- Top, slope and front of a cabinet beside a taller tower; it also screens RF units.
- Datum: cabinet's left, front, bench (x, y, z).
- Base plate: front edge y 26, top z 25.
- Rear panel: top z 327.5, back y 568.5; M4 at x 40, 208, 376, z 318.
- Tower: left wall x 416, front y 30. The cabinet's front passes it, to x 484.
- Door: x 2.5 to 203, z 46 to 140.5.
- Control panel: 205 × 104, 30° from level, centre (111.5, 50.7, 299.3). From that centre, along the slope: M3 at x −86, 14, 86, y ±37; display 89 × 25.5 at (−39.5, 6); switch centres within 35 × 48.5 about (62.5, −0.8); 4 mm light pipes at (−66, −27.5), (−40.5, −17.5), (−15, −27.5), (−40.5, −37.5), (30.5, 23.5).
- Load: 66 N, a storage station with five specimen holders, on pads at x 21 and 394, y 132 and 500.
- Earth: the cabinet holds mains units; a 6.3 mm tab for the earth lead is welded inside the front at x 375, z 110.
- 80 yearly.

Top, slope, front and plinth are one sheet of 1.5 mm DC01, laser-cut and folded, so no weld crosses the faces that the operator sees. Steel also screens the RF units. Powder coating follows once the cover's end plates and its earth tab are welded in; the tab is masked, so that its lead meets bare metal.

The front turns in at z 46 and down at y 26, where the plinth stands on the base plate's edge. At the back, an 18 mm lip laps the rear panel and takes its three screws.

Beside the tower the top ends at x 415.5, half a millimetre from the wall. That edge is 468 long, and two pads put up to 33 N on the sheet only 22 from it. A lip 14 deep and 418 long stiffens it.

Under the control panel, one opening of 93 × 31.5 shows the display and another of 48 × 60 lets fingers work the switches. The light pipes get 8 mm holes, so only the six M3 holes need to line up closely.

The part in OpenSCAD (millimetres):

```openscad
// Cover top. Top, slope, front and front plinth, folded from one sheet.

$fn = 96;
eps = 0.01;

WIDTH = 590;
DEPTH = 570;
SKIN = 1.5;
// gap between covers, bend relief, screw flange
SEAM = 0.5;
RELIEF = 1.5;
LIP = 18;
// clearance holes
CLEAR_3 = 3.4;
CLEAR_4 = 4.5;
FOOT_H = 19;
BASE_T = 6;
FLOOR = FOOT_H + BASE_T;
PLINTH_Y = 26;
PLINTH_Z = 46;
COVER_W = 484;
CREASE_Z = 270;
TOP_Z = 329;
SLOPE = 30;
SLOPE_Y = (TOP_Z - CREASE_Z) / tan(SLOPE);
NOTCH = 32.5;  // length of slope that passes in front of the tower
DOOR_W = 203;
DOOR_TOP = 140.5;
DOOR_GAP = 1.2;
TOWER_Y = 30;
HOOD_X = 416;
HOOD_Z = 287;
// the cover's lip beside the tower
STIFFENER_Y = [SLOPE_Y + 25, DEPTH - 25];
STIFFENER_H = 14;
PANEL_AT = [111.5, 58.5];
BEZEL_FLOOR = 2.5;
DISPLAY_AT = [-39.5, 6];
DISPLAY_W = 89;
DISPLAY_H = 25.5;
LAMPS = [[-66, -27.5], [-40.5, -17.5], [-15, -27.5], [-40.5, -37.5], [30.5, 23.5]];
// in the cover under the bezel
KEYPAD_AT = [62.5, -1];
KEYPAD_OPENING = [48, 60, 2];
LAMP_OPENING = 8;
PANEL_STUDS = [for (x = [-86, 14, 86], y = [-37, 37]) [x, y]];
TOP_REAR_SCREWS = [for (x = [40, 208, 376]) [x, DEPTH, TOP_Z - 11]];

edge = HOOD_X - SEAM;

module slope_face() {
    translate([0, 0, CREASE_Z]) rotate([SLOPE, 0, 0]) children();
}

module panel() {
    slope_face() translate(PANEL_AT) children();
}

// A box between the limits x, y and z.
module block(x, y, z) {
    translate([x[0], y[0], z[0]])
        cube([x[1] - x[0], y[1] - y[0], z[1] - z[0]]);
}

// A hole down from the origin.
module drill(d, depth = 12) {
    translate([0, 0, -depth]) cylinder(d = d, h = depth + eps);
}

module opening(width, height, radius, depth = 6) {
    translate([0, 0, -depth])
        linear_extrude(depth + eps)
            offset(r = radius)
                square([width - 2 * radius, height - 2 * radius], center = true);
}

function left(w) = [-w.y, w.x];

// One face of a bent sheet, at a distance off to the left of the points.
function bent_face(points, t, off) =
    let (
        n = len(points),
        ways = [for (i = [0 : n - 2])
            (points[i + 1] - points[i]) / norm(points[i + 1] - points[i])]
    )
    [
        points[0] + off * left(ways[0]),
        for (i = [1 : n - 2])
            let (
                a = ways[i - 1],
                b = ways[i],
                turn = atan2(cross(a, b), a * b),
                s = sign(turn),
                r = s > 0 ? 2 * t : t,
                centre = points[i] + (left(a) + left(b)) * (s * r / (1 + a * b)),
                steps = max(1, round($fn * abs(turn) / 360))
            )
            for (k = [0 : steps])
                let (angle = atan2(a.y, a.x) + turn * k / steps)
                centre + (off - s * r) * [-sin(angle), cos(angle)],
        points[n - 1] + off * left(ways[n - 2])
    ];

// The section of a bent sheet: the points are the corners of one face, and the metal lies to their left.
module bent_section(points, t) {
    face = bent_face(points, t, 0);
    other = bent_face(points, t, t);
    polygon(concat(face, [for (i = [len(other) - 1 : -1 : 0]) other[i]]));
}

module sheet() {
    rotate([90, 0, 90])
        linear_extrude(COVER_W)
            bent_section([
                [DEPTH, TOP_Z - LIP], [DEPTH, TOP_Z], [SLOPE_Y, TOP_Z], [0, CREASE_Z],
                [0, PLINTH_Z], [PLINTH_Y, PLINTH_Z], [PLINTH_Y, FLOOR]
            ], SKIN);
}

module stiffener() {
    translate([0, STIFFENER_Y[1], 0])
        rotate([90, 0, 0])
            linear_extrude(STIFFENER_Y[1] - STIFFENER_Y[0])
                bent_section([
                    [edge, TOP_Z - STIFFENER_H], [edge, TOP_Z], [edge - LIP, TOP_Z]
                ], SKIN);
}

module cover() {
    difference() {
        sheet();

        // door
        block([-eps, DOOR_W + DOOR_GAP], [-eps, TOWER_Y], [0, DOOR_TOP + DOOR_GAP]);

        // room for the tower
        slope_face() translate([edge, NOTCH, -10]) cube([WIDTH, DEPTH, 20]);

        // the top ends beside the tower
        block([edge, WIDTH], [SLOPE_Y, DEPTH + eps], [HOOD_Z, TOP_Z + eps]);

        // room for the stiffener's bend, with a relief at each end
        block([edge - 2.5 * SKIN, edge + eps],
              [STIFFENER_Y[0] - RELIEF, STIFFENER_Y[1] + RELIEF],
              [HOOD_Z, TOP_Z + eps]);

        panel() {
            translate(DISPLAY_AT) opening(DISPLAY_W + 4, DISPLAY_H + 6, 2);
            translate(KEYPAD_AT)
                opening(KEYPAD_OPENING[0], KEYPAD_OPENING[1], KEYPAD_OPENING[2]);
            for (p = LAMPS) translate(p) drill(LAMP_OPENING);
            for (p = PANEL_STUDS) translate([p.x, p.y, BEZEL_FLOOR]) drill(CLEAR_3);
        }

        for (p = TOP_REAR_SCREWS) translate(p) rotate([-90, 0, 0]) drill(CLEAR_4);
    }
    stiffener();
}

cover();
```
